This leaf closes a quarter of one end of a hand-folded ball. Four identical leaves stand at 90° round the ball's upright axis and must stay shut without a catch. Once freed, they should open by themselves.

Take the point where the leaf's two hinge lines cross as datum, with y up its middle line and x to the right, seen from outside. The hinge lines run at 45° to either side of y. The leaf's hinge edges run along them from 7.5 to 46 mm, with 1.75 mm of bare cloth on the leaf's side. The cloth ties the leaf to the ball up to about 44 mm on the right, but only to 35 mm on the left; beyond that the left edge is free to curl away. The datum is 53 mm from the ball's axis, and the leaf leans 23° toward that axis. The closed end may rise 62 mm above the datum, and the hole left at the pole may be 12 mm wide.

Closing by finger should take under 10 N. The outside is a matt orange furniture surface, handled indoors all day. Yearly need: 800.

With no catch allowed, the leaf's own spring has to do the holding. Furniture linoleum, 2 mm thick and leather-like, gives both the surface and the spring. The blank is cut flat and stays unformed, so it opens when released.

The outline is lopsided on purpose. Its tip is at x = −16, y = 88 mm, past the pole when closed, so it slips under the next leaf's 72 mm long edge and presses up against it. Friction keeps it there, from a coefficient of 0.25. Opposite long edges stay about 8 mm apart.

Closed, the leaf bows 75° at 28 mm inside radius, above the sheet's limit of 25 mm. The bow starts 37 mm up the middle line and is turned 23°, so the closed tip ends about 8 mm left of that line. The top is then about 56 mm above the datum.

Pushing one leaf in by itself bends it right to the 25 mm limit and takes about 6 N at an assumed 150 MPa, to be tested. The last of the four takes more, as it also carries its neighbour's tip. Closed, the 49 mm wide root of the bow holds 170 N·mm. The leaf's own tip is pressed down at a lever of 42 mm, and the neighbour's tip pushes up at about 28 mm, so each tip presses with 170 / 14 = 12 N. While the last leaf is still open, the three tucked before it press with 170 / 42 = 4 N, (170 + 4 × 28) / 42 = 6.7 N and (170 + 6.7 × 28) / 42 = 8.5 N, each on the next. Bent to the 25 mm limit, the last leaf itself holds 188 N·mm, at a lever of 32 mm. One finger on it thus needs about (188 + 8.5 × 28) / 32 = 13 N, and misses the 10 N limit by about 3 N. The folding instructions must say to keep a finger on each leaf until all four are tucked, so that each finger bears only its own leaf's 6 N. The tip is rounded to 1.5 mm, and both hinge edges have a 1.5 mm bevel on the face.

CAD program (build123d, mm):

```python
"""Upper petal: the leaf, drawn closed.

The outline is laid out from the point where the two hinge lines cross. The solid's origin lies on the leaf's back,
37 mm up the middle line from that point, with x and y turned 23 degrees anticlockwise, seen from outside. z points outward.
"""

from collections import namedtuple
from itertools import pairwise
from math import atan2, degrees, radians
from build123d import *

SHEET = 2.0  # furniture linoleum on its paper back: 2.1 kg a square metre, about 150 MPa, R25 at least where it flexes
DIAGONAL = 75  # here it only sizes the shapes that trim the layer
SPREAD = 45  # from a petal's middle line to each of its seams
SEAM_START = 7.5  # along the seam, from where the two hinge lines cross
SEAM_END = 46
GAP = 3.5  # of free cloth between two panels
BEVEL = 1.5  # at 45 degrees, on both edges of every seam
TIP = (-16, 88)  # one blank for all eight petals; tucked, opposite long edges stay 8 apart at the pole
SHOULDER = (-32, 69)
TIP_RADIUS = 1.5
Bow = namedtuple("Bow", "start skew angle radius")
TUCK = Bow(37, 23, 75, 28)  # upper petals; the lower ones tuck in the same way


def at(place, *point):
    return (place * Pos(*point)).position


def seam_point(along, inward, side=1):
    """In the flat, from where the two hinge lines cross: along the right (1) or left (-1) seam, and in toward the petal."""
    x, y, _ = at(Rot(0, 0, SPREAD), along, inward)
    return Vector(side * x, y)


LONG_SIDE = [seam_point(along, GAP / 2) for along in (SEAM_START, SEAM_END)]
SHORT_SIDE = [seam_point(along, GAP / 2, -1) for along in (SEAM_END, SEAM_START)]
PETAL_OUTLINE = [*LONG_SIDE, Vector(TIP), Vector(SHOULDER), *SHORT_SIDE]


def bow_line(bow):
    return Pos(0, bow.start) * Rot(0, 0, bow.skew)


def from_bow(outline, bow):
    """An outline with x along the first line of its bow, and y across it."""
    return [at(bow_line(bow).inverse(), corner) for corner in outline]


def middle_radius(bow):
    """Of the linoleum's middle layer, which keeps its length; negative where the orange face is hollow."""
    return (bow.radius + SHEET / 2) * (1 if bow.angle > 0 else -1)


def rolled(bow, y):
    """Where the linoleum's back lies, y past the first line of its bow."""
    radius = middle_radius(bow)
    arc = min(max(y, 0), radius * radians(bow.angle))
    centre = Pos(0, 0, SHEET / 2 - radius)
    return centre * Rot(-degrees(arc / radius), 0, 0) * centre.inverse() * Pos(0, y - arc)


def width_at(blank, y):
    """The left and right edge of a blank at y."""
    xs = [a.X + (b.X - a.X) * (y - a.Y) / (b.Y - a.Y) for a, b in pairwise(blank + blank[:1]) if (a.Y - y) * (b.Y - y) <= 0 and abs(b.Y - a.Y) > 1e-6]
    return min(xs), max(xs)


def bowed_layer(outline, bow, thickness, start=Location(), tip_radius=0):
    """A layer of a panel: a flat, a round arch and a second flat. A negative thickness lies behind the linoleum."""
    blank = from_bow(outline, bow)
    arc = middle_radius(bow) * radians(bow.angle)
    centre = start * Pos(0, 0, SHEET / 2 - middle_radius(bow))
    with BuildPart() as layer:
        # The arch's cut edges, from corner to corner of the blank
        for y0, y1 in pairwise([0, *sorted({round(p.Y, 6) for p in blank if 0 < p.Y < arc}), arc]):
            for y in (y0 + (y1 - y0) * k / 6 for k in range(7)):
                left, right = width_at(blank, y)
                with BuildSketch(Plane(start * rolled(bow, y) * Rot(90, 0, 0))):
                    with Locations(((left + right) / 2, SHEET / 2)):
                        Rectangle(right - left, 2 * SHEET)
            loft()
        # Its round faces
        with BuildSketch(Plane(start * Rot(90, 0, 0))):
            with Locations((0, thickness / 2)):
                Rectangle(2 * DIAGONAL, abs(thickness))
        revolve(axis=Axis((0, 0, 0), (-bow.angle, 0, 0)).located(centre), revolution_arc=abs(bow.angle), mode=Mode.INTERSECT)
        # The flats before and after it
        for y, side in ((0, Align.MAX), (arc, Align.MIN)):
            with BuildSketch(Plane(start * rolled(bow, y))) as flat:
                Polygon(*[(p.X, p.Y - y) for p in blank], align=None)
                if tip_radius:
                    fillet(flat.vertices().sort_by(Axis.Y)[-1], tip_radius)
                Rectangle(2 * DIAGONAL, DIAGONAL, align=(Align.CENTER, side), mode=Mode.INTERSECT)
            extrude(amount=thickness)
    return layer.part


def on_edge(edge, share, bow, start=Location()):
    """A place on the linoleum's back, a share of the way along a seam edge: x along the edge, y into the panel."""
    a, b = from_bow(edge, bow)
    x, y, _ = a + (b - a) * share
    return start * (rolled(bow, y) if bow.angle else Pos(0, y)) * Pos(x, 0) * Rot(0, 0, degrees(atan2(b.Y - a.Y, b.X - a.X)))


layer = bowed_layer(PETAL_OUTLINE, TUCK, SHEET, tip_radius=TIP_RADIUS)
edges = [LONG_SIDE, SHORT_SIDE]
bow = TUCK
start = Location()

with BuildPart() as panel:
    add(layer)
    points = [at(on_edge(edge, share, bow, start), 0, 0, SHEET) for edge in edges for share in (0.03, 0.97)]
    chamfer(panel.edges().filter_by(lambda edge: any(edge.distance_to(point) < 0.01 for point in points)), BEVEL)

result = panel.part
```
